A round bar stands on a drum of bent 4 mm plywood in two halves, 636 mm in inside radius, and each half's upper edge needs stiffening and something for the counter's screws to bite in. The counter, 18 mm thick and 1,020 mm in radius, lies on top and takes guests leaning on its rim with 500 N; its 4 mm screws, 35 mm long, stand at 596 mm radius, at 10, 63, 117 and 170° from the seam between the halves. A batten 70 mm wide runs under that seam at both ends, and 50 bars, or 100 pieces, are made a year.

A 4 mm wall can neither hold its curve at a free edge nor take a screw from above. A flat half ring glued inside the edge does both. Its outer radius is the drum's 636 mm, so it also forces the bent wall to the right curve.

It is 80 mm wide, which puts the counter's screws in the middle of the wood. At 18 mm thick it takes the 17 mm of screw that pass the counter, in 2.8 mm pilot holes. A load at the rim tips the counter about the drum's wall; the screws nearest the seam, some 535 mm behind the front of the drum, then hold back about 500 × 382 / 535 = 357 N between two of them.

Both ends stop 35.3 mm from the seam, 0.3 mm clear of the batten. The rib is routed from plywood sheet and varnished.

The part in FreeCAD (millimetres):

```python
"""Drum rib."""

import math

import FreeCAD as App
import Part
from FreeCAD import Vector


def polar(r, angle):
    return r * math.cos(math.radians(angle)), r * math.sin(math.radians(angle))


PLY = 18
BATTEN = (70, 36)
BATTEN_PLAY = 0.3
DRUM_R = 640
DRUM_T = 4
RIB_R = 556
RIB_SCREWS = [polar(596, a) for a in (10, 63, 117, 170)]
PILOT = 2.8


def make_drum_rib():
    """Inside the upper edge of each half of the drum, between the battens"""
    rib = Part.makeCylinder(DRUM_R - DRUM_T, PLY)
    rib = rib.cut(Part.makeCylinder(RIB_R, PLY + 2, Vector(0, 0, -1)))
    end = BATTEN[0] / 2 + BATTEN_PLAY
    rib = rib.cut(Part.makeBox(2 * DRUM_R, DRUM_R + end, PLY + 2, Vector(-DRUM_R, -DRUM_R, -1)))
    screws = [Part.makeCylinder(PILOT / 2, PLY + 2, Vector(x, y, -1)) for x, y in RIB_SCREWS]
    return rib.cut(screws)


result = make_drum_rib()
Part.show(result)
```
